Close the two ends of a welded oil tank, and hang the tank from them. The tank's shell is 3 mm sheet. Seen from the side, with the outside of its lower rear corner as zero, x forward and z up, its corners are at (0, 0), (179, −19), (87, 147), (87, 324), (57, 359) and (0, 359).

The machine's upright side plates stand 21 mm beyond each end of the shell. Two M8 screws come through each of them, at (45, 344) and (45, −21), into threaded spacers, 26 mm in diameter. The spacers are cut to length to suit and welded onto your part.

Full, the tank weighs about 25 kg, and the machine shakes it at up to 3 g. Pressure inside stays under 0.3 bar. It must never weep oil. 1,200 a year.

A flat plate does both jobs. I cut it from 5 mm S235, thicker than the shell, because the spacers pull on it and their weld must not burn through into the oil. Four screws share 25 kg at 3 g, under 200 N each.

The outline follows the shell but stands about 2 mm proud of it. That ledge takes an unbroken fillet weld from outside, and it covers small errors in the bent shell.

The lower screw lies below the tank's floor, so the plate grows an ear there, with a radius of 16 mm round the 26 mm spacer. The upper one falls within the tank's own outline.

There are no holes at all. The screws end inside the spacers, so nothing can leak past a thread. With no bends or countersinks either, the same piece turned over closes the other end.

The model, in CadQuery:

```python
"""Tank end. x is forward and z up, from the machine's origin: the shell's lower rear corner, the brief's zero, is at (-165, 451)."""

import math
import cadquery as cq

FRAME_T = 5
TANK_SCREWS = (-120, 795), (-120, 430)
TANK = ((14, 432), (-165, 451), (-165, 810), (-108, 810), (-78, 775), (-78, 598))


def polar(centre, radius, angle):
    return centre[0] + radius * math.cos(math.radians(angle)), centre[1] + radius * math.sin(math.radians(angle))


def heading(a, b):
    return math.degrees(math.atan2(b[1] - a[1], b[0] - a[0]))


(x0, z0), (x1, z1), (_, top), (x3, _), (x4, z4), knee = TANK
rear = (x1 - 2, z1 - 2)
front = (x0 + 4, z0 - 3)

# The lower edge runs tangent to a round lug about the lower screw
screw, lug_r = TANK_SCREWS[1], 16
before = heading(rear, screw) - math.degrees(math.acos(-lug_r / math.dist(rear, screw)))
after = heading(screw, front) - math.degrees(math.acos(lug_r / math.dist(screw, front)))

end = (
    cq.Workplane("XZ")
    .moveTo(*rear)
    .lineTo(*polar(screw, lug_r, before))
    .threePointArc(polar(screw, lug_r, (before + after) / 2), polar(screw, lug_r, after))
    .lineTo(*front)
    .lineTo(knee[0] + 2, knee[1] + 1)
    .lineTo(x4 + 2, z4 + 1)
    .lineTo(x3 + 1, top + 2)
    .lineTo(x1 - 2, top + 2)
    .close()
    .extrude(FRAME_T / 2, both=True)
)

result = end
```
